An encoder lead, 5.6 mm thick, has to leave the side of a motor's cover lying flat, and stay put when it is pulled with 60 N, pushed or twisted. From the cover's flat seat and the centre of this piece, the lead's axis is 5 mm up; it carries a crimped hexagon ferrule, 6.6 mm across flats with a corner upward, from 2.6 to 5.6 mm along, and its cores turn down into the cover 1 mm behind the centre. Two pilot holes for 2.2 mm screws lie in the cover 8.3 mm to either side, and a rubber gasket, 1.6 mm thick and to be squeezed by about a fifth, lies beneath, with a collar of 3.7 mm radius round the lead from 6.8 to 10.6 mm; up to 15 mm of height is free, and 60,000 are needed a year.

Pull is the hard part, since rubber alone would let the lead creep. The ferrule lies in a hexagonal pocket between two walls 1.1 mm thick. Its play at each end is 0.1 mm at the seat, but the draft leaves 0.05 mm at the lead's axis and 0.01 mm at the ferrule's top corner, so the crimped ferrule mustn't be longer than 3 mm. About 7.7 mm² of wall takes the 60 N, some 8 MPa, and the flats stop twist.

Behind the pocket is a domed room of 3.4 mm radius where the cores turn down. In front, a notch 0.15 mm smaller than the gasket's collar squeezes it round the lead. The hood over all this has a 5.1 mm radius and is 10.1 mm high.

The foot is a square set cornerwise, with a screw hole in two corners and the other two cut off. Under each screw a stop, 4 mm across and 1.25 mm high, lands on the cover, so the gasket's squeeze doesn't depend on the screwdriver.

It is moulded in PBT-GF30. The pocket, room and notch all open downward, so one core forms them without slides.

The model, in FreeCAD:

```python
"""Elbow."""

import math
import FreeCAD as App
import Part
from FreeCAD import Vector

CAST_DRAFT = 1
MOULD_DRAFT = 0.6
ELBOW_R, ELBOW_AXIS, ELBOW_DOME, ELBOW_L = 5.1, 5, -1.8, 9.8
ELBOW_HEEL = 8.6
ELBOW_FOOT_T = 3.5
ELBOW_EAR_R = 2.5
ELBOW_SCREW = 8.3
ELBOW_STOP_R = 2
ELBOW_GAP = 1.25
ELBOW_WAY_R, ELBOW_HOLE_U = 3.4, -1  # the room in its round end
ELBOW_COLLAR_R, ELBOW_COLLAR_SPAN = 3.7, (6.8, 10.6)
ELBOW_CLEAR = 2.4
SIGNAL_D = 5.6
SIGNAL_FERRULE = (6.6, 2.6, 3)
FERRULE_PLAY, ANCHOR_T = 0.1, 1.1
SIGNAL_END = (SIGNAL_FERRULE[1] - FERRULE_PLAY - ANCHOR_T, 0, ELBOW_AXIS)  # in the elbow


def tan(degrees):
    return math.tan(math.radians(degrees))


def polar(r, degrees):
    return r * math.cos(math.radians(degrees)), r * math.sin(math.radians(degrees))


def outline_of(points):
    """A flat outline through (x, y) or (x, y, corner radius)."""
    corners = []
    for i, p in enumerate(points):
        at = Vector(p[0], p[1], 0)
        if len(p) == 2:
            corners.append((at, None, at))
            continue
        before, after = points[i - 1], points[(i + 1) % len(points)]
        a = (Vector(before[0], before[1], 0) - at).normalize()
        b = (Vector(after[0], after[1], 0) - at).normalize()
        half = a.getAngle(b) / 2
        reach = p[2] / math.tan(half)
        middle = at + (a + b).normalize() * (p[2] / math.sin(half) - p[2])
        corners.append((at + a * reach, middle, at + b * reach))
    edges = []
    for i, (first, middle, last) in enumerate(corners):
        if middle is not None:
            edges.append(Part.Arc(first, middle, last).toShape())
        edges.append(Part.LineSegment(last, corners[(i + 1) % len(corners)][0]).toShape())
    return Part.Face(Part.Wire(edges))


def upright(points, x=0):
    """An outline through (y, z) or (y, z, corner radius), square to the x axis."""
    face = outline_of(points)
    face.Placement = App.Placement(Vector(x, 0, 0), App.Rotation(Vector(1, 1, 1), 120))
    return face


def slab(points, width):
    """A body through (x, z), centred across y."""
    corners = [Vector(x, -width / 2, z) for x, z in points]
    return Part.Face(Part.makePolygon(corners + corners[:1])).extrude(Vector(0, width, 0))


def elbow_outline(grow=0.0):
    """A square foot with a screw in two corners, and the other two cut off."""
    corner, heel = ELBOW_SCREW + (ELBOW_EAR_R + grow) * math.sqrt(2), ELBOW_HEEL + grow
    side = [(0, corner, ELBOW_EAR_R + grow), (-heel, corner - heel, 1.5 + grow), (-heel, heel - corner, 1.5 + grow)]
    return outline_of([*side, *[(-u, -v, r) for u, v, r in side]])


def collar(r, start, end, lead):
    """The rubber round a lead, and its notch in a cover; lead is the place of the jacket's end."""
    _, y, z = lead
    arch = upright([(y - r - 0.2, 0), (y + r + 0.2, 0), (y + r - 0.1, z + r, r - 0.3), (y - r + 0.1, z + r, r - 0.3)], start)
    return arch.extrude(Vector(end - start, 0, 0))


def ferrule_pocket(ferrule, lead, turn):
    """Fits the ferrule's upper half, and is open toward the seat; turn is the angle of the hexagon's first corner."""
    (across, start, long), (_, y, z) = ferrule, lead
    roof = [polar((across + FERRULE_PLAY) / math.sqrt(3), a) for a in range(turn, 181 - turn, 60)]
    foot = roof[0][0] + (z + roof[0][1]) * tan(MOULD_DRAFT)
    low, high, height = start - FERRULE_PLAY, start + long + FERRULE_PLAY, z + across
    lean = height * tan(MOULD_DRAFT)
    pocket = slab([(low, 0), (high, 0), (high - lean, height), (low + lean, height)], 2 * across)
    profile = upright([(y + foot, 0), *[(y + u, z + v) for u, v in roof], (y - foot, 0)])
    return pocket.common(profile.extrude(Vector(start + 2 * long, 0, 0)))


def hood(r, dome, end):
    """Stands on z = 0 over the lead's axis; it is domed at one end and flat at the other."""
    foot = r + ELBOW_AXIS * tan(2)
    half = [(0, 0), (foot, 0), (r, ELBOW_AXIS + r, r - 0.3), (0, ELBOW_AXIS + r)]
    round_end = upright(half, dome).revolve(Vector(dome, 0, 0), Vector(0, 0, 1), 180)
    body = upright([*half[1:3], (-r, *half[2][1:]), (-foot, 0)], dome).extrude(Vector(end - dome, 0, 0))
    height = ELBOW_AXIS + r + 1
    flat = slab([(end, 0), (end + 5, 0), (end + 5, height), (end - height * tan(MOULD_DRAFT), height)], 4 * r)
    return body.cut(flat).fuse(round_end).removeSplitter()


def elbow_outside():
    outside = hood(ELBOW_R, ELBOW_DOME, ELBOW_L)
    end = max(outside.Faces, key=lambda f: f.CenterOfMass.x)
    outside = outside.makeFillet(0.8, [e for e in end.Edges if e.CenterOfMass.z > 0.1])
    top = elbow_outline(-ELBOW_FOOT_T * tan(CAST_DRAFT))
    top.translate(Vector(0, 0, ELBOW_FOOT_T))
    foot = Part.makeLoft([elbow_outline().OuterWire, top.OuterWire], True, True)
    outside = outside.fuse(foot).removeSplitter()
    outside = outside.cut(Part.makeBox(40, 40, 10, Vector(-20, -20, ELBOW_GAP - 10)))
    stops = [Part.makeCylinder(ELBOW_STOP_R, ELBOW_GAP, Vector(0, y, 0)) for y in (-ELBOW_SCREW, ELBOW_SCREW)]
    return outside.fuse(stops).removeSplitter()


def elbow_room():
    """Room for the cores' turn into the cover, the ferrule's pocket, the collar's notch and the screw holes."""
    room = hood(ELBOW_WAY_R, ELBOW_HOLE_U, SIGNAL_END[0])
    hole_r = ELBOW_CLEAR / 2
    holes = [
        Part.makeCone(hole_r, hole_r - ELBOW_FOOT_T * tan(MOULD_DRAFT), ELBOW_FOOT_T, Vector(0, y, 0))
        for y in (-ELBOW_SCREW, ELBOW_SCREW)
    ]
    return room.fuse([
        collar(SIGNAL_D / 2, 0, ELBOW_COLLAR_SPAN[0], SIGNAL_END),
        ferrule_pocket(SIGNAL_FERRULE, SIGNAL_END, 30),
        collar(ELBOW_COLLAR_R - 0.15, *ELBOW_COLLAR_SPAN, SIGNAL_END),
        *holes,
    ]).removeSplitter()


result = elbow_outside().cut(elbow_room()).removeSplitter()
Part.show(result)
```
